The forearm of a welding robot ends in a fork with an open bay in each cheek. One holds a belt drive, the other a loose turn of cable. Both need covers, preferably alike.

From the middle of each cheek's flat land:

- Land: two half circles of 52 mm radius, 120 mm apart, joined by straight sides. The bay inside has the same form with 41 mm radius.
- Six M4 threads, 9 mm deep: at 30 mm along and 46 mm across, each way, and at 106 mm along, each way.
- Gasket: 0.8 mm when squeezed.
- Pulleys, 32 mm across and 120 mm apart, stand 14.7 mm out of one bay. The cable's centre lies 8 mm out of the other.
- The fork works close to workpieces, so nothing may stand out further than 25 mm.
- Spatter, dust, knocks. 800 a year.

Land, screws and bay are symmetrical about both centre lines, so one cover fits both cheeks. The pulleys set its depth.

I make it 20 mm high with a 4 mm top. That leaves 16 mm inside, and 2 mm over the pulleys once the gasket is in. The cable side has more room than that.

It is sand-cast in A356 aluminium, which spatter does not burn through as it might a plastic lid. The outside follows the land's 52 mm radius and the hollow follows the bay's 41 mm, both with 1.5° of draft. This leaves a rim 11 mm wide, enough to hold the screws without separate bosses.

The rim's underside is faced for the gasket. Each screw passes right through the rim, with its head in a counterbore 7.6 mm wide and 7 mm deep, so nothing stands out to catch on a workpiece. The top edge is rounded to 1.5 mm. The cover is tumbled and painted.

The model, in CadQuery:

```python
"""Side cover."""

import cadquery as cq

STOCK = 3
DRAFT = 1.5
CLEAR = {3: 3.4, 4: 4.5, 5: 5.5, 6: 6.6, 8: 9, 10: 11, 16: 18}
BELT_PITCH = 3
J5_TEETH = 30
J5_BELT = 330
J5_CENTRES = (J5_BELT - J5_TEETH * BELT_PITCH) / 2
FORK_R = 52
BAY_R = 41
SIDE_COVER_T, SIDE_COVER_WALL, SIDE_COVER_EDGE, SIDE_SCREW_R = 20, 4, 1.5, 46


def corners(w, h):
    return [(w / 2, h / 2), (-w / 2, h / 2), (-w / 2, -h / 2), (w / 2, -h / 2)]


def pair(apart):
    return [(-apart / 2, 0), (apart / 2, 0)]


SIDE_SCREWS = corners(J5_CENTRES / 2, 2 * SIDE_SCREW_R) + pair(J5_CENTRES + 2 * SIDE_SCREW_R)


def fork_oval(r):
    return cq.Workplane("XY", origin=(0, 0, -STOCK)).slot2D(J5_CENTRES + 2 * r, 2 * r)


def side_cover_outside():
    return (
        fork_oval(FORK_R)
        .extrude(SIDE_COVER_T + STOCK, taper=DRAFT)
        .faces(">Z")
        .edges()
        .fillet(SIDE_COVER_EDGE)
    )


def side_cover_core():
    return (
        fork_oval(BAY_R)
        .extrude(SIDE_COVER_T + STOCK - SIDE_COVER_WALL, taper=DRAFT)
        .faces(">Z")
        .edges()
        .fillet(3)
    )


# rim
rim = cq.Workplane("XY").rect(J5_CENTRES + 2 * FORK_R + 2, 2 * FORK_R + 2).extrude(-3 * STOCK)
cover = side_cover_outside().cut(side_cover_core()).cut(rim)

# cover screws
result = (
    cover.faces(">Z")
    .workplane(origin=(0, 0, SIDE_COVER_T))
    .pushPoints(SIDE_SCREWS)
    .cboreHole(CLEAR[4], 7.6, 7)
)
```
